A hand knob presses a flat steel shoe, 55 x 30 x 3 mm with 2 mm corner radii, onto a zinc-coated square tube to lock a sliding suction pad or cross arm. With 3 N m on its M10 stud the knob gives about 1.5 kN, and when the slab hangs upright the clamp must hold 545 N along the tube. Bare steel cannot be trusted to do that, so the shoe needs a facing. The stud's dog point, 7 mm across and 2.5 mm long, sits in a hole through the shoe and keys it to the channel, so that the shoe's grip on the tube reaches the channel. Between tube and channel there are 5 mm for shoe, facing and free play. The tube's flat is at least 27 mm wide. Water, stone dust and traces of oil get in. Yearly need: 1,200.

Steel on steel at a friction of 0.15 on both faces of the tube gives 1500 × 0.3 = 450 N, less than the 545 N asked. Rubber under the shoe should raise the hold to about 1150 N, which still has to be tested wet and dusty. NBR is chosen because it withstands oil.

The facing is 1 mm thick. With the 3 mm shoe that leaves 1 mm of free play, so the pad slides once the knob is loosened. It covers the shoe's whole 55 x 30 mm face with the same 2 mm corners. The pressure on the tube's flat is 1500 / (55 × 27) = 1.0 MPa, which thin sheet bears without squeezing out far.

It has no hole, so it is a plain outline cut from sheet by laser, without a tool. It is bonded to the plated shoe.

CAD program (OpenSCAD, mm):

```openscad
// Shoe lining. Bonded under the shoe, so that the clamp holds an upright slab

$fn = 96;

SHOE_W = 30;
SHOE_TIP = -22;
SHOE_END = 33;
LINING_T = 1;  // rubber under each shoe: 3 N m on the knob hold 1150 N
CORNER_R = 2;

// A rectangle by its edges.
module span(x0, x1, y0, y1) {
    translate([x0, y0])
        square([x1 - x0, y1 - y0]);
}

linear_extrude(height = LINING_T)
    offset(r = CORNER_R)
        offset(delta = -CORNER_R)
            span(SHOE_TIP, SHOE_END, -SHOE_W / 2, SHOE_W / 2);
```
